A small cover for the screw in the middle of a mower's height knob. It is pressed in by thumb on the line, and service prises it out at a notch in the knob's recess.

Measure z from the recess's seat, upward. The recess is 30.2 mm across and 1.6 deep. Below it lies the knob's inner floor, 2 mm thick, with its underside at z = -8.7. Two slots go through that floor, one on each side. Each reaches from 9.65 to 11.65 mm from the knob's middle plane and is 5.3 mm wide. Both are centred 2 mm toward the tail. Under the floor there is free room out to 13 mm, and 6 mm deep. The screw's head reaches up to z = -3.5 on the axis. The notch is on the recess's tail side and 3.2 mm wide; it reaches 0.8 mm beyond the recess and is no deeper.

The knob has five lobes, and any pattern on the cap should line up with them. At the highest cut, the position described here, one lobe points to the nose. It sits in full sun and rain beside the knob and should match it. It must not rattle. 30,000 a year.

To match the knob and age with it, the cap is moulded in ASA.

It is a plate 30 mm across and 1.6 thick, so it lies flush with the knob and nothing catches it. Two legs pass through the slots and hook under the floor.

Each leg is 5 mm wide and 1.15 mm thick, with a barb of 0.5 mm. Over 8.7 mm of length, bending by 0.5 mm strains it by 1.5 x 1.15 x 0.5 / 8.7² = 1.1%, which ASA bears. The slot leaves 0.8 mm behind the leg for that. Sharp corners at the legs' roots could double the strain there, so they have a radius of 0.5 mm. A slope at the tip leads the barb in.

The notch ends level with the cap's underside, so under a plain rim a blade finds no edge to lift. At the notch the rim is therefore cut back by 1 mm, 3.2 mm wide, and behind that the underside has a relief 4 mm wide, 1 mm deep and 0.8 mm high. With a relief alone, a blade 0.5 mm thick could lean only 24° from upright, and would push the cap aside rather than up; with the rim cut back it leans 53°. Rain that gets in there leaves through the slots.

The barbs' upper faces slope at 45°, which lets go at any friction below 1. ASA on ASA has 0.5 or more, and would lock on a flatter face that falls 0.22 mm over the barb's 0.5 mm, a slope of 0.44. The faces start 0.15 mm above the floor's underside. The slot's edge is 0.05 mm outside the leg, so the legs stay bent by 0.15 - 0.05 = 0.1 mm and take up the play, and 0.5 - 0.05 - 0.1 = 0.35 mm of each barb holds under the floor.

The slots are off centre, and both legs follow them, so the cap goes in only one way. Five shallow recesses in its top therefore always line up with the lobes. The barbs need a slide on each side of the mould.

The part in CadQuery (millimetres):

```python
"""Knob cap, about the knob's axis, at its height in the mower: the recess's seat is at z = 201.2, and the tail is toward +y."""

import cadquery as cq

KNOB_TOP = 203
KNOB_CAP_D, CAP_T = 30, 1.6
CAP_LEG, CAP_LEG_W, CAP_BARB = (11.6, 2), 5, 0.5  # outer face and middle of each leg
CAP_GRIP, CAP_ROOT = 0.15, 0.5  # the barbs start this far above the floor's underside, which keeps the legs a little bent; radius of the legs' roots
CAP_PRISE = [(3.2, 1, CAP_T + 0.1), (4, 2, 0.8)]  # cut in the rim at the notch, and relief under it: width, reach from the rim, height
STEM_TOP = 192.5

KNOB_CAP_Z = KNOB_TOP - 0.2 - CAP_T  # the cap lies flush

top, r, (x, y) = KNOB_CAP_Z, KNOB_CAP_D / 2, CAP_LEG
cap = (
    cq.Workplane("XZ")
    .polyline([(0, top), (r, top), (r - 0.02, top + CAP_T - 0.3), (r - 0.3, top + CAP_T), (0, top + CAP_T)])
    .close()
    .revolve(360, (0, 0, 0), (0, 1, 0))
)

# two legs hook under the knob's floor
leg = (
    cq.Workplane("XZ", origin=(0, y - CAP_LEG_W / 2, 0))
    .polyline([
        (x - 1.15, top),
        (x, top),
        (x, STEM_TOP + CAP_GRIP),
        (x + CAP_BARB, STEM_TOP + CAP_GRIP - CAP_BARB),
        (x - 0.3, STEM_TOP - 2.2),
        (x - 1, STEM_TOP - 2.2),
    ])
    .close()
    .extrude(-CAP_LEG_W)
)
cap = cap.union(leg).union(leg.mirror("YZ"))
cap = (
    cap.edges("%LINE")
    .edges(cq.selectors.BoxSelector((-r, -r, top - 0.1), (r, r, top + 0.1)))
    .fillet(CAP_ROOT)
)

for width, reach, height in CAP_PRISE:  # a blade lifts the cap here
    cap = cap.cut(
        cq.Workplane("XY", origin=(0, r, top - 0.1))
        .rect(width, 2 * reach)
        .extrude(height + 0.1, taper=1)
    )

groove = (
    cq.Workplane(cq.Plane((KNOB_CAP_D / 2 - 2.5, 0, top + CAP_T + 0.1), (1, 0, 0), (0, 0, -1)))
    .placeSketch(cq.Sketch().rect(7, 3).vertices().fillet(1.2))
    .extrude(0.5, taper=15)
)
for i in range(5):
    cap = cap.cut(groove.rotate((0, 0, 0), (0, 0, 1), -90 + 72 * i))

result = cap
```
